In a cycloidal rotary table, a loose sleeve on each of twelve fixed pins lets two planets push the output round without rubbing. The pins are 9.992 mm thick and free over 31.5 mm.

Measured from the front end of that free length, the planets are 12.8 mm wide round the pins and centred there at 6.6 and 24.4 mm. Their holes are 14.41 mm and circle the pin at 0.7 mm radius, 3,000 times a minute, in opposite phase. One pin sees up to 2.0 kN at peak torque and about twice that in an emergency stop, from one planet at a time. Oil is always present.

Play between pin and planet counts toward the table's lost motion: allow 0.01 mm in the hole. 3,600 a year.

The hole leaves 14.41 − 2 × 0.7 − 0.01 = 13 mm for the outside. On a 10 mm bore that is a 1.5 mm wall.

One bush can serve both planets. They touch it on opposite sides and move in opposite directions there, so both roll it the same way, at about 3,000 × 0.7/6.5 = 320 rpm. A single 31 mm sleeve therefore replaces two short ones and leaves 0.5 mm of end play.

It rolls in the planets' holes and slides on the pin, both under load, so I make it of 100Cr6: turned and drilled from bar, hardened, and ground inside and out. The bore gives the pin 0.008 mm of play, enough for an oil film at this slow slide. Chamfers of 0.5 mm outside and 0.3 inside keep the ends from scraping.

The model, in OpenSCAD:

```openscad
// Drive bush.

$fn = 96;

SMALL_EDGE = 0.3;
EDGE = 0.5;
PIN_D = 10;
BUSH_D = 13;
BUSH_L = 31;

// The sketch that a turned piece is revolved from.
module half_section() {
    polygon([
        [PIN_D / 2, SMALL_EDGE],
        [PIN_D / 2 + SMALL_EDGE, 0],
        [BUSH_D / 2 - EDGE, 0],
        [BUSH_D / 2, EDGE],
        [BUSH_D / 2, BUSH_L - EDGE],
        [BUSH_D / 2 - EDGE, BUSH_L],
        [PIN_D / 2 + SMALL_EDGE, BUSH_L],
        [PIN_D / 2, BUSH_L - SMALL_EDGE]
    ]);
}

module bush() {
    rotate_extrude() half_section();
}

bush();
```
